A sweeper's dust filter needs an airtight casing on the deck, with the fan on its roof. The datum is the fan's axis at deck level; y to the rear, mm.

- Deck: M6 nuts at (±297, −110) and (±297, 160).
- Filter cassette, 500 × 350 × 80, slides in from the rear, under a partition whose underside is at 93. Its rails reach x ±277, y −156 to 226.
- On the 4 mm partition stands a shaker, 56 high.
- Rear face at y 231. A removable cover seals on it, held by M6 screws at x ±267.5, height 48.
- Roof: fan inlet 140 across; fan and casing weigh about 5 kg. An M12 cable gland at (−200, 120).
- Four 10 mm tubes pass the roof at (±265, −95) and (±265, 165).
- Slight suction, dust, vibration. 100 a year.

I fold the casing from one sheet of 1.5 mm DC01 as a box without a floor, and weld its corner seams shut for tightness. Inside it is 560 wide, which leaves 3 mm beside each rail, and 388.5 long.

Partition and shaker reach 153 mm above the deck. An inside height of 170 leaves 17 mm over the shaker, so it can't drum on the roof.

Front and sides have flanges 30 mm wide that lie on the deck, with the screws in the side ones. The rear wall has none: its opening, 504 × 93, goes right down to the deck so that the cassette slides straight in.

Laid bare on the deck, the flanges would leak, most of all across the front, where there are 594 mm from screw to screw. So I bed the casing in an unbroken 3 mm bead of MS polymer sealant: under all three flanges, inside the line of the screws, and under the rear wall's two feet beside the opening. At all four corners the sealant also fills the hole, 3 mm high, that the flanges' bends leave below the weld. The screws are tightened while it is still soft. To take the casing off again, one has to cut the bead.

Clinch nuts beside the opening take the cover's screws, because 1.5 mm of sheet holds no thread. The roof has the fan's 140 mm inlet, a 12.3 mm gland hole and four 10.2 mm holes for the tubes, which are welded in. Laser and brake suit 100 a year, and powder coat seals the seams' edges.

The part in build123d (millimetres):

```python
"""Filter hood, drawn in the machine's coordinates: the fan's axis at deck level, the brief's datum, lies at (0, 1070, 533)."""

import math
from functools import cache
from build123d import *

Z = Vector(0, 0, 1)
SIDES = {"left": 1, "right": -1}
CLEAR = {3: 3.4, 4: 4.5, 5: 5.5, 6: 6.6, 8: 9, 10: 11, 12: 12.3, 16: 16.5, 22: 22.3}  # clearance holes, ISO 273; panel holes
CLINCH_HOLE = {4: 5.4, 5: 6.4, 6: 8.7}


def tan(degrees):
    return math.tan(math.radians(degrees))


def corners(wide, long, x=0, y=0):
    """The four corners of a rectangle about (x, y), anticlockwise."""
    return [(x + i * wide / 2, y + j * long / 2) for i, j in ((-1, -1), (1, -1), (1, 1), (-1, 1))]


SKIN = 1.5
REAR_Y = 1305
WAIST_Z = 533
SEAL_Y = REAR_Y - 4  # deck, filter hood and fan duct end here, against their seals
FILTER_PACK = (500, 350, 80)
FILTER_RIM, FILTER_LIFT, FILTER_RAIL_T = (3.5, 4), 6, 3  # the cassette's rim (width, height), how far its rails lift it, and their thickness; the rim stops on the partition's underside
FILTER_Z = WAIST_Z + FILTER_RAIL_T + FILTER_LIFT
LEDGE_Z = FILTER_Z + FILTER_PACK[2] + FILTER_RIM[1]
HOOD_W, HOOD_Y, HOOD_H, HOOD_FLANGE, HOOD_MOUTH = 560, 911, 170, 30, (504, LEDGE_Z - WAIST_Z)  # inside
HOOD_SCREWS = corners(HOOD_W + 34, 270, 0, 1095)
FILTER_KNOB_X = 265
FILTER_KNOB_Y = 1105
FILTER_KNOB_PITCH = 260
SLEEVE_D = 10
FILTER_KNOBS = corners(2 * FILTER_KNOB_X, FILTER_KNOB_PITCH, 0, FILTER_KNOB_Y)
COVER_W = 560
COVER_Z = (518, 644)
COVER_TAPE = 25
COVER_KNOBS = [(s * (COVER_W - COVER_TAPE) / 2, sum(COVER_Z) / 2) for s in SIDES.values()]
SHAKER_LEAD = (-200, 1190)
FAN_Y = 1070
FAN_INLET = 140
FAN_Z = WAIST_Z + HOOD_H + SKIN


def outline(points, plane=Plane.XY):
    """A flat outline, anticlockwise; a third number rounds that corner."""
    with BuildSketch() as sketch:
        Polygon(*[p[:2] for p in points], align=None)
        for u, v, radius in (p for p in points if len(p) > 2):
            fillet(sketch.vertices().sort_by_distance((u, v, 0))[0], radius)
    face = sketch.sketch.face()
    return plane * (face if face.normal_at().Z > 0 else -face)


def plate(wide, long, radius, x=0, y=0, plane=Plane.XY):
    """A rectangle with round corners."""
    return outline([(*p, radius) for p in corners(wide, long, x, y)], plane)


def holes(points, diameter, plane=Plane.XY, reach=15):
    """Holes square to a plane, as far as reach to each side of it."""
    add([Solid.make_cylinder(diameter / 2, 2 * reach, Plane(plane.from_local_coords((u, v, -reach)), plane.x_dir, plane.z_dir)) for u, v in points], mode=Mode.SUBTRACT)


def window(face, reach=15):
    """Cuts an outline through the sheet that it lies on."""
    extrude(face, amount=reach, both=True, mode=Mode.SUBTRACT)


def at_y(y):
    """The upright plane across the machine: its points are (x, z)."""
    return Plane.XZ.offset(-y)


def at_z(z):
    return Plane.XY.offset(z)


def tray(points, deep, z=0, gap=0.4):
    """The facets of a floor with a wall on each edge."""
    # The walls stop short of each other; these corner seams are welded shut before coating, and are drawn open
    floor = [Vector(x, y, z) for x, y in points]
    walls = []
    for a, b in zip(floor, floor[1:] + floor[:1]):
        step = (b - a).normalized() * gap
        walls.append([a + step, b - step, b - step + Z * deep, a + step + Z * deep])
    return [floor, *walls]


def folded(thick, side, facets, radius=None):
    """Folded sheet. The facets outline one of its faces, and the metal lies toward side of the first; a facet is bent off the earlier one whose edge it shares."""
    facets = [[Vector(p) for p in facet] for facet in facets]
    radii = radius if isinstance(radius, tuple) else (radius or thick,) * len(facets)

    def edges(facet):
        return list(zip(facet, facet[1:] + facet[:1]))

    def normal(facet):
        return sum((a.cross(b) for a, b in edges(facet)), Vector()).normalized()

    def shared(j):
        for i in range(j):
            for m, (a, b) in enumerate(edges(facets[i])):
                way = (b - a).normalized()
                for n, ends in enumerate(edges(facets[j])):
                    low, high = sorted((p - a).dot(way) for p in ends)
                    if all((p - a).cross(way).length < 1e-4 for p in ends) and min(high, (b - a).length) - max(low, 0) > thick:
                        return i, m, n, way

    if normal(facets[0]).dot(side) < 0:
        facets[0].reverse()
    setbacks, bends = [[0] * len(facet) for facet in facets], []
    for j in range(1, len(facets)):
        i, m, n, way = shared(j)
        if (edges(facets[j])[n][1] - facets[j][n]).dot(way) > 0:
            facets[j].reverse()
            i, m, n, way = shared(j)
        up, turned = normal(facets[i]), normal(facets[j])
        centre = -radii[j - 1] if turned.dot(way.cross(up)) > 0 else radii[j - 1] + thick
        setbacks[i][m] = setbacks[j][n] = abs(centre) * tan(up.get_angle(turned) / 2)
        bends.append((i, m, j, n, way, up, turned, centre))
    flats = []
    for facet, back in zip(facets, setbacks):
        inward = [normal(facet).cross(b - a).normalized() for a, b in edges(facet)]
        lean = [inward[k - 1].dot(inward[k]) for k in range(len(facet))]
        flats.append([p + (inward[k - 1] * (back[k - 1] - c * back[k]) + inward[k] * (back[k] - c * back[k - 1])) / (1 - c * c) for k, (p, c) in enumerate(zip(facet, lean))])
    solids = [Solid.extrude(Face(Wire.make_polygon(flat)), normal(flat) * thick) for flat in flats]
    for i, m, j, n, way, up, turned, centre in bends:
        start, end = edges(flats[i])[m]
        high, low = ((p - start).dot(way) for p in edges(flats[j])[n])
        a, b = start + way * max(low, 0), start + way * min(high, (end - start).length)
        solids.append(Solid.revolve(Face(Wire.make_polygon([a, b, b + up * thick, a + up * thick])), up.get_angle(turned), Axis(a + up * centre, up.cross(turned))))
    return solids[0].fuse(*solids[1:], tol=1e-5).clean()


HOOD_BACK = SEAL_Y - SKIN


@cache
def make_filter_hood():
    top, front, left, back, right = tray(corners(HOOD_W, HOOD_BACK - HOOD_Y, 0, (HOOD_BACK + HOOD_Y) / 2), -HOOD_H, WAIST_Z + HOOD_H)
    flanges = [[d, c, c + out, d + out] for _, _, c, d in (front, left, right) for out in [(c - d).normalized().cross(Z) * HOOD_FLANGE]]
    with BuildPart() as hood:
        add(folded(SKIN, Z, [top, front, left, back, right, *flanges]))
        window(plate(HOOD_MOUTH[0], 2 * HOOD_MOUTH[1], 3, 0, WAIST_Z, at_y(SEAL_Y)), 4)
        holes(COVER_KNOBS, CLINCH_HOLE[6], at_y(SEAL_Y), 4)
        holes([(0, FAN_Y)], FAN_INLET, at_z(FAN_Z))
        holes([SHAKER_LEAD], CLEAR[12], at_z(FAN_Z))
        holes(FILTER_KNOBS, SLEEVE_D + 0.2, at_z(FAN_Z), 4)
        holes(HOOD_SCREWS, CLEAR[6], at_z(WAIST_Z))  # flanges and rear feet are bedded on the deck in a 3 mm bead of sealant, which is not drawn
    return hood.part


result = make_filter_hood()
```
